- Bottom cross-member of a three-limb transformer core, 50 Hz. It closes the magnetic path between the limbs.
- Peak flux: 0.073 Wb; at most 1.7 T, for the sake of the no-load loss.
- Datum: the yoke's axis, at the middle limb. The limbs stand at x = -400, 0 and 400.
- The limbs are stacks of 0.27 mm sheet with the grain upright. Widths and total depths: 200 x 108, 190 x 148, 180 x 171, 165 x 196, 150 x 215, 130 x 234, 100 x 255. Steel fills 96% of the depth.
- Clamps, 261 apart, press on both sides of the stack through 3 mm pressboard, which leaves 255 for the steel.
- Coils fill the windows, so nothing may rise more than 100 above the axis between the limbs.
- In oil at up to 100 °C; 200 a year.

The flux has to turn a right angle at each outer limb, and grain-oriented steel carries it well only along the rolling direction. So the yoke is built from strips with their grain lengthwise, mitred at 45° where they meet the limbs. A square butt joint would send flux across the grain.

For a mitre of 45° the yoke's strips must be as wide as the limbs'. I therefore use the same seven packets, which give 431 cm² of steel and 0.073 / 0.0431 = 1.69 T. The widest strip is 1000 long at the back and 600 on the window side. A right-angled notch, as deep as half the strip, takes the pointed end of the middle limb.

Strips are sheared from 0.27 sheet and stacked by hand with the limbs. From sheet to sheet the mitres move by 3 through five steps, so the gaps of neighbouring sheets never line up; the drawing shows the middle step. The stack weighs about 250 kg.

CAD program (OpenSCAD, mm):

```openscad
// Yoke. Its window side is +y, notched for the centre limb.

$fn = 96;

limb_pitch = 400;
packets = [[200, 108], [190, 148], [180, 171], [165, 196], [150, 215], [130, 234], [100, 255]];  // width of strip, depth of stack

// every mitre is drawn at the middle step of its lap
module strip(h) {
    polygon([
        [-limb_pitch - h, -h],
        [limb_pitch + h, -h],
        [limb_pitch - h, h],
        [h, h],
        [0, 0],
        [-h, h],
        [h - limb_pitch, h]
    ]);
}

union() {
    for (packet = packets)
        linear_extrude(height = packet[1], center = true)
            strip(packet[0] / 2);
}
```
